An underwater vehicle has a lower and an upper frame of 6061 box section. This strut joins them at the stern, on each side, and braces them fore and aft.

- Datum: centre of the foot, on the lower rail's flat top.
- The upper rail's flat underside is 545 mm higher. The head's centre lies 200 mm forward of the foot's.
- Both rails are 60 mm wide and centred on the strut. The lower rail is mitred at 45° to the rail across the stern, whose outer face lies 25 mm behind the foot's centre, so the foot stands across the mitre's weld.
- Loads: 3 kN along the strut in a hard landing, and a 1 kN sideways push at mid-length when the vehicle is driven against a structure.
- Sea water to 900 m. No sealed air space may remain, and all but a few spoonfuls of water must drain on deck.
- 24 a year.

The lean is atan(200/545) = 20.2°, so the strut is 580 mm long on its axis. I saw it from 6061-T6 tube, which welds to the rails, and cut both ends at that angle so that they lie flat. The mitre's weld is first ground flush under the foot.

A 42 mm tube leaves 9 mm of rail on each side for the weld. Along the rail its slanted foot is 44.7 mm long, which stays inside the 25 mm behind its centre. With a 5 mm wall, the sideways push gives 1,000 × 580 / 4 / 4,822 = 30 MPa even with free ends. The 3 kN adds 5 MPa.

A 6 mm hole near each end, 45 mm along the axis, lets water in and air out. About 0.03 litre of water stays below the lower hole on deck, and as much air above the upper one in the sea. Both holes are in the side of the tube, away from the welds.

CAD program (build123d, mm):

```python
"""Stern strut. The origin is the middle of its length, not the foot; z runs up along the tube, and y looks forward."""

import math
from build123d import *

RAIL_H = 30
UPPER_Z = 575
POST_D, POST_WALL, POST_L = 42, 5, UPPER_Z - RAIL_H
STERN_STRUT = (620, 420)
FLOOD_D, FLOOD_IN = 6, 45  # every tube floods
DOWN = (Align.CENTER, Align.CENTER, Align.MAX)
X, Y, Z = Vector(1, 0, 0), Vector(0, 1, 0), Vector(0, 0, 1)


def at(x=0, y=0, z=0, up=Z, right=None):
    """A place: its origin, and where its own z and x point."""
    up = Vector(up)
    return Location(Plane((x, y, z), x_dir=right or (Y if abs(up.normalized().X) > 0.5 else X), z_dir=up))


def drill(d, depth):
    Cylinder(d / 2, depth, align=DOWN, mode=Mode.SUBTRACT)


def rake(strut):
    return math.degrees(math.atan2(abs(strut[1] - strut[0]), POST_L))


angle = rake(STERN_STRUT)

length = POST_L / math.cos(math.radians(angle))
with BuildPart() as piece:
    with BuildSketch():
        Circle(POST_D / 2)
        Circle(POST_D / 2 - POST_WALL, mode=Mode.SUBTRACT)
    extrude(amount=length / 2 + POST_D, both=True)
    for side in (-1, 1):
        split(bisect_by=Plane((0, 0, side * length / 2), z_dir=Vector(0, -math.tan(math.radians(angle)), 1) * side), keep=Keep.BOTTOM)
    with Locations(*[at(POST_D / 2, 0, side * (length / 2 - FLOOD_IN), X) for side in (-1, 1)]):
        drill(FLOOD_D, POST_WALL + 1)

result = piece.part
```
